A drone's crew fits its arms by hand, with wet gloves at times. This ring slides on the arm tube and draws the arm into its socket.

- Datum: end face of the body's cover, z outward. The ring must not touch that face.
- Socket: male thread M48 x 1.5 from z = 0 to 9.5, then 45.8 mm plain to z = 15.
- Arm: a shoulder 46 mm across from z = 15 to 17.5, then a painted tube of 34.925 mm.
- The arm bends the joint with 10.5 N m, which tries to lift one side of the shoulder.
- Rotor vibration must not loosen it, and it must stay on the arm when that is off.
- Outdoor use. 600 a year.

The ring must turn by hand, pull evenly and hold against vibration. It is turned from 6061 tube, 53 mm outside and 22.7 long, and starts 0.3 mm clear of the cover.

A lip 5.5 mm thick, with a 35.3 mm bore, bears on the arm's shoulder. If the shoulder had to be held at one edge alone, the pull would be 10.5 N m / 46 mm = 230 N, which is light for this thread. The shoulder also keeps the ring on the arm. A relief of 48.4 mm behind the thread gives the threading tool its run-out.

Inside the lip a groove of 37.4 mm holds a 1.5 mm O-ring, squeezed 17 % on the tube. Its drag keeps the ring from shaking loose.

Sixteen flutes give grip. They are 1.2 mm deep at the body end and fade out along 14.2 mm, cut with one ball mill. The outer end is coned.

The part in OpenSCAD (millimetres):

```openscad
// Arm collar.

$fn = 96;

TUBE_D = 34.925;
COUPLING_THREAD = 48;
COUPLING_MINOR = 46.4;
FLANGE_T = 2.5;
SOCKET_OUT = 15;
FRICTION_GROOVE = [37.4, 18.6, 20.6];  // diameter, from z, to z
COLLAR_D = 53;
COLLAR_L = 23;
COLLAR_CONE = 7;
COLLAR_RELIEF = [48.4, 10.5, 13.5];    // diameter, from z, to z
FLUTES = 16;
FLUTE_R = 4.763;
FLUTE_DEPTH = 1.2;
FLUTE_L = 13;

eps = 0.01;

outer_r = COLLAR_D / 2;
bore_r = (TUBE_D + 0.4) / 2;
minor_r = COUPLING_MINOR / 2;
seat_z = SOCKET_OUT + FLANGE_T;

// The turned section as [radius, z] points, with its chamfers cut.
COLLAR = [
    [outer_r - 0.5, 0.3],
    [outer_r, 0.3 + 0.5],
    [outer_r, COLLAR_L - COLLAR_CONE],
    [41 / 2, COLLAR_L],
    [bore_r + 0.3, COLLAR_L],
    [bore_r, COLLAR_L - 0.3],
    [bore_r, seat_z + 0.3],
    [bore_r + 0.3, seat_z],
    [minor_r, seat_z],
    [minor_r, 0.3 + 1],
    [minor_r + 1, 0.3]
];

FLUTE_FROM = [outer_r + FLUTE_R - FLUTE_DEPTH, 0, 0];
FLUTE_TO = [outer_r + FLUTE_R - 0.25, 0, FLUTE_L];

// A groove, a ring or a thread's depth, between two diameters.
module band(inner, outer, z0, z1) {
    rotate_extrude()
        translate([inner / 2, z0])
            square([(outer - inner) / 2, z1 - z0]);
}

// A round-ended cutter that leans outwards, so that the flute gets shallower upwards.
module flute() {
    way = FLUTE_TO - FLUTE_FROM;
    length = norm(way);
    translate(FLUTE_FROM)
        rotate([0, atan2(way[0], way[2]), 0])
            rotate_extrude($fn = 48)
                intersection() {
                    hull() {
                        translate([0, length]) circle(r = FLUTE_R, $fn = 48);
                        translate([0, -2]) square([FLUTE_R, 1]);
                    }
                    translate([0, -2]) square([FLUTE_R + 1, length + FLUTE_R + 3]);
                }
}

module collar() {
    difference() {
        rotate_extrude() polygon(COLLAR);
        band(40, COUPLING_THREAD, 0, COLLAR_RELIEF[1] + eps);
        band(40, COLLAR_RELIEF[0], COLLAR_RELIEF[1], COLLAR_RELIEF[2]);
        // its O-ring grips the tube, so that it doesn't shake loose
        band(TUBE_D, FRICTION_GROOVE[0], FRICTION_GROOVE[1], FRICTION_GROOVE[2]);
        for (k = [0 : FLUTES - 1])
            rotate([0, 0, (k + 0.5) * 360 / FLUTES])
                flute();
    }
}

collar();
```
